- Job: closes a robot's forearm, carries one side of the elbow and holds the tool electronics.
- Datum: elbow axis x = y = 0, mid-plane z = 0, wrist toward +x; the cover lies at -z.
- Elbow bearing 17 x 26 x 5, outer face z -32. The upper arm's plate is at z -33.
- Forearm body: keeps its front wall (x over 47.9) and socket wall (y under -19.4) down to z -28, where the step's leaning flanks have reached x 50.1 and y -21.6; elsewhere it ends at z 12. Outside: radius 20 round the elbow, and a 40 wide box centred on y -8, with a round tail centred at x -22.
- Screw points: pillars at (45, -21.2) and (45, 5.2), tips z -10.5; servo back at z -4.5, holes at (-26.6, -20.6) and (-33.6, -1.3).
- Circuit board: underside z -20.4, screws at (5, -21), (45, -8). Its 24 x 24 button, at (27.5, -7), shows at z -32.
- Elbow peak 2.94 N m; about 6 N hangs beyond it. The drive that turns the arm on its base has the same peak.
- 3,000 a year, dry rooms.

The body keeps two walls whole, so the cover's rim has to step: it reaches up to z 12 round the elbow and tail, and drops to z -28 at the front and along the sockets. I mould it in PC-ABS with walls of about 2 mm. The step's flanks lean about 3°, because the mould's halves shut against each other there.

The elbow bearing goes in from outside, into a 5 mm deep pocket with crush ribs and a 1.5 mm shoulder. At rest it carries about 3 N. If the hand is caught while the base turns the arm at its peak, with the elbow above the base, 2.94 N m wrenches the elbow sideways; over the 60 mm between the servo's horn and the bearing that makes about 50 N. Even on a single crush rib, 1.5 x 5 mm, this is 7 MPa, far below the 50 MPa or so at which PC-ABS yields, so a moulded seat is enough.

All four screws meet their threads deep inside. Hollow 6.6 mm posts reach in to them, and two of the screws go straight into the servo's back, which ties its tail to the cover. Ribs brace the front posts to each other and to the wall. Two bosses carry the board, and a 24.6 mm square window lets the button through.

The model, in CadQuery:

```python
"""Forearm cover."""

import math
import cadquery as cq

FOREARM_OFFSET = 8
WALL, RIB = 2, 1.3
CORNER = WALL / 2
SLOPE, PIN_SLOPE = 0.012, 0.01  # draft of walls (0.7 degrees) and of holes
SHUT_SLOPE = 0.055  # lean of the seam's step (over 3 degrees), where cavity and core shut on each other
BEVEL_WIDE, BEVEL_DEEP = 6, 4  # the broad chamfer of covers and links
PILOT, CLEAR, HEAD_ROOM, BOSS, POST = 1.6, 2.3, 4.2, 4.4, 6.6  # for 2 mm thread-forming screws
POST_FLOOR = 1.6  # plastic under a screw's head
LEAD_IN = 0.4
LARGE_HIGH = 32
LARGE_BACK_HOLES = [(32, 10.25), (32, -10.25)]
LARGE_HORN_TOP = 6
MEDIUM_NOSE = 9.5
OUTSIDE = 26
WIDTH = 5
GRIP = 0.09
CRUSH_RIB = 1.5
RING_SHOULDER = 1.3
SWING_GAP, CRADLE = 1, 0.5  # between the forearm and the upper arm's plate; depth of the seat in the upper arm that pilots the servo's horn
PLATE_IN = 33
FORE_HALF, FORE_R, TAIL_X, FORE_END = PLATE_IN - SWING_GAP, 20, -22, 54.5
FORE_SEAM_Z, FORE_STEP_X, FORE_STEP_Y = 12, 47.9, -19.4
FORE_RIM = BEVEL_DEEP - FORE_HALF
ELBOW_SERVO_ANGLE = math.degrees(math.atan2(-FOREARM_OFFSET, TAIL_X))
FORE_SCREWS, FORE_MEET = [(45, -FOREARM_OFFSET + y) for y in (-13.2, 13.2)], -MEDIUM_NOSE - 1
TOOL_BOARD_Z = -20.4
TOOL_SCREWS = [(5, -21), (45, -8)]
CONTROLLER_AT = (27.5, -7)
CONTROLLER = 24
ELBOW_FACE = PLATE_IN + CRADLE - LARGE_HORN_TOP
ELBOW_SERVO_SCREWS = [
    (cq.Location((0, 0, 0), (0, 0, 1), ELBOW_SERVO_ANGLE) * cq.Location((x, y, 0))).toTuple()[0][:2]
    for x, y in LARGE_BACK_HOLES
]
CENTRE = [(0, 0)]


def belt(circles, z):
    """The outline that a belt takes round circles (x, y, r), listed anticlockwise."""
    outline = cq.Workplane("XY", origin=(0, 0, z))
    if len(circles) == 1:
        x, y, r = circles[0]
        return outline.moveTo(x, y).circle(r).val()
    pairs = list(zip(circles, circles[1:] + circles[:1]))
    turns = [
        math.atan2(b[1] - a[1], b[0] - a[0]) - math.acos((a[2] - b[2]) / math.dist(a[:2], b[:2]))
        for a, b in pairs
    ]

    def rim(c, t):
        return (c[0] + c[2] * math.cos(t), c[1] + c[2] * math.sin(t))

    outline = outline.moveTo(*rim(circles[0], turns[-1]))
    for (a, b), t0, t1 in zip(pairs, turns[-1:] + turns, turns):
        outline = outline.threePointArc(rim(a, t0 + (t1 - t0) % math.tau / 2), rim(a, t1)).lineTo(*rim(b, t1))
    return outline.close().val()


def inset(circles, by):
    return [(x, y, r - by) for x, y, r in circles]


def oblong(x0, x1, y0, y1, r=0.5):
    return [(x0 + r, y0 + r, r), (x1 - r, y0 + r, r), (x1 - r, y1 - r, r), (x0 + r, y1 - r, r)]


def slot(x, y, long, wide, r=0.5):
    return oblong(x - long / 2, x + long / 2, y - wide / 2, y + wide / 2, r)


def stack(*levels):
    """Straight flanks from outline to outline; a level is (height, circles)."""
    return cq.Workplane(obj=cq.Solid.makeLoft([belt(circles, z) for z, circles in levels], True))


def prism(circles, tip, root, slope=SLOPE):
    """A drafted rib, boss or pocket that has this outline at its tip (a pocket's floor) and widens toward its root."""
    return stack((tip, circles), (root, inset(circles, -slope * abs(root - tip))))


def cones(points, z0, d0, z1, d1):
    (z0, d0), (z1, d1) = sorted([(z0, d0), (z1, d1)])
    base = cq.Vector(0, 0, z0)
    if d0 == d1:
        cone = cq.Solid.makeCylinder(d0 / 2, z1 - z0, base)
    else:
        cone = cq.Solid.makeCone(d0 / 2, d1 / 2, z1 - z0, base)
    return cq.Workplane("XY").pushPoints(points).eachpoint(lambda loc: cone.moved(loc))


def bosses(points, d, tip, root):
    return cones(points, tip, d, root, d + 2 * SLOPE * abs(root - tip))


def holes(part, points, d, mouth, end, lead_in=0, slope=0):
    """Holes of this size at their mouth."""
    part = part.cut(cones(points, mouth, d, end, d - 2 * slope * abs(end - mouth)))
    if lead_in:
        lead_end = mouth + math.copysign(1.2 * lead_in, end - mouth)
        part = part.cut(cones(points, mouth, d + 2 * lead_in, lead_end, d - 0.4 * lead_in))
    return part


def pilots(part, points, mouth, end, d=PILOT):
    """Drafted holes in which screws form their thread."""
    return holes(part, points, 1.05 * d, mouth, end, 0.25, PIN_SLOPE)


def bearing_seat(part, d, mouth, floor):
    """A drafted bore, in which straight crush ribs grip the bearing."""
    ribs = (
        cq.Workplane("XY", origin=(0, 0, (mouth + floor) / 2))
        .polarArray(d / 2, 10, 360, round(d / 3))
        .box(2, CRUSH_RIB, abs(floor - mouth) + 1)
    )
    part = part.cut(bosses(CENTRE, d + 0.15, floor, mouth).cut(ribs))
    return holes(part, CENTRE, d - GRIP, mouth, floor, LEAD_IN)


def bearing_collar(part, skin, within):
    """The boss round a 6803 in the -z wall."""
    tip = skin + WIDTH + 1.5

    def at_foot(edge):
        box = edge.BoundingBox()
        return skin + 1 < box.zmin and box.zmax < tip - 0.5 and all(
            abs(math.hypot(p.x, p.y) - OUTSIDE / 2 - WALL) < 0.1 for p in (edge.startPoint(), edge.endPoint())
        )

    part = part.union(bosses(CENTRE, OUTSIDE + 2 * WALL, tip, skin).intersect(within))
    return part.edges().filter(at_foot).fillet(CORNER)


def bearing_pocket(part, skin):
    """Its seat, with a shoulder for the outer ring."""
    part = bearing_seat(part, OUTSIDE, skin, skin + WIDTH)
    return holes(part, CENTRE, OUTSIDE - 2 * RING_SHOULDER, skin, skin + WIDTH + 2)


def screw_posts(part, points, meet, skin, within):
    """Hollow posts in the -z wall, in which the screws of a shell sit deep."""
    for point in points:
        part = part.union(bosses([point], POST, meet, skin).intersect(within))
    part = part.cut(bosses(points, HEAD_ROOM, meet - POST_FLOOR, skin - 1))
    return holes(part, points, CLEAR, meet, meet - POST_FLOOR)


def tie(point, centre, tip, root):
    """A web from a post to the round wall beside it."""
    outward = math.degrees(math.atan2(point[1] - centre[1], point[0] - centre[0]))
    web = prism(oblong(0, 7, -2, 2), tip, root)
    return web.rotate((0, 0, 0), (0, 0, 1), outward).translate((point[0], point[1], 0))


def screw_bosses(part, points, tip, root, deep, within):
    for point in points:
        part = part.union(bosses([point], BOSS, tip, root).intersect(within))
    return pilots(part, points, tip, tip + math.copysign(deep, root - tip))


def fore_form(*levels):
    """Elbow barrel and box together; a level is (z, inset, inset of the front end)."""
    def box(by, end):
        x, half = FORE_END - end - 0.6, FORE_R - by - 0.6
        return [(TAIL_X, -FOREARM_OFFSET, FORE_R - by), (x, -FOREARM_OFFSET - half, 0.6), (x, -FOREARM_OFFSET + half, 0.6)]

    barrel = stack(*[(z, [(0, 0, FORE_R - by)]) for z, by, end in levels])
    whole = stack(*[(z, box(by, end)) for z, by, end in levels]).union(barrel)
    # sharp creases beside the barrel would be notches
    return (
        whole.edges()
        .filter(lambda edge: abs(edge.Center().x) < 18 and edge.BoundingBox().zlen > 1)
        .fillet(CORNER)
    )


def fore_skin():
    return fore_form(
        (-FORE_HALF, BEVEL_WIDE, 0.1),
        (FORE_RIM, 0.55, 0),
        (FORE_SEAM_Z, 0, 0),
        (-FORE_RIM, 0.2, 0),
        (FORE_HALF, BEVEL_WIDE, 0.1),
    )


def fore_room(mouth, knee, floor, front):
    """The hollow in a shell, rounded in its corners; a level is (z, inset), and front holds the front end's inset at mouth and floor."""
    def rounded(*centres):
        form = stack(*[(z, [(*centre, FORE_R - by) for centre in centres]) for z, by in (mouth, knee, floor)])
        return form.edges().filter(lambda edge: abs(edge.Center().z - knee[0]) < 0.01).fillet(CORNER)

    ends = stack(*[(z, oblong(-60, FORE_END - end, -40, 40)) for (z, _), end in zip((mouth, floor), front)])
    box = rounded((TAIL_X, -FOREARM_OFFSET), (FORE_END, -FOREARM_OFFSET)).intersect(ends)
    box = box.faces(">X").edges().filter(lambda edge: edge.Center().z < mouth[0] - 0.01).fillet(0.6)
    return box.union(rounded(*CENTRE))


def fore_cover_room(by=WALL):
    return fore_room(
        (FORE_SEAM_Z + 1, by),
        (FORE_RIM + by / 2, by + 0.65),
        (by - FORE_HALF, BEVEL_WIDE + by / 2),
        (by, by + 0.7),
    )


def fore_cover_zone():
    """Where the cover's tall wall takes the place of the body's."""
    return prism(oblong(-60, FORE_STEP_X, FORE_STEP_Y, 40), FORE_SEAM_Z, FORE_RIM - 1, SHUT_SLOPE)


def make_forearm_cover():
    within = fore_cover_room(1)
    servo_back = ELBOW_FACE - LARGE_HIGH
    below_rim = cq.Workplane("XY", origin=(5, 0, FORE_RIM)).rect(130, 80).extrude(-12)
    part = fore_skin().cut(fore_cover_room()).intersect(fore_cover_zone().union(below_rim))
    part = bearing_collar(part, -FORE_HALF, within)
    part = bearing_pocket(part, -FORE_HALF)
    # the front posts are braced to each other under the board, and to the wall
    (x, low), (_, high) = FORE_SCREWS
    for y0, y1, tip in ((low, high, TOOL_BOARD_Z - 0.5), (high, FORE_R, FORE_MEET - 0.5)):
        part = part.union(prism(oblong(x - RIB / 2, x + RIB / 2, y0, y1, 0.3), tip, -FORE_HALF).intersect(within))
    part = screw_posts(part, FORE_SCREWS, FORE_MEET, -FORE_HALF, within)
    web = tie(ELBOW_SERVO_SCREWS[1], (TAIL_X, -FOREARM_OFFSET), servo_back - 0.5, -FORE_HALF)
    part = part.union(web.intersect(within))
    part = screw_posts(part, ELBOW_SERVO_SCREWS, servo_back, -FORE_HALF, within)
    part = screw_bosses(part, TOOL_SCREWS, TOOL_BOARD_Z, -FORE_HALF, 9, within)
    return part.cut(prism(slot(*CONTROLLER_AT, CONTROLLER + 0.6, CONTROLLER + 0.6, 3), FORE_RIM + 2, -FORE_HALF - 1))


result = make_forearm_cover()
```
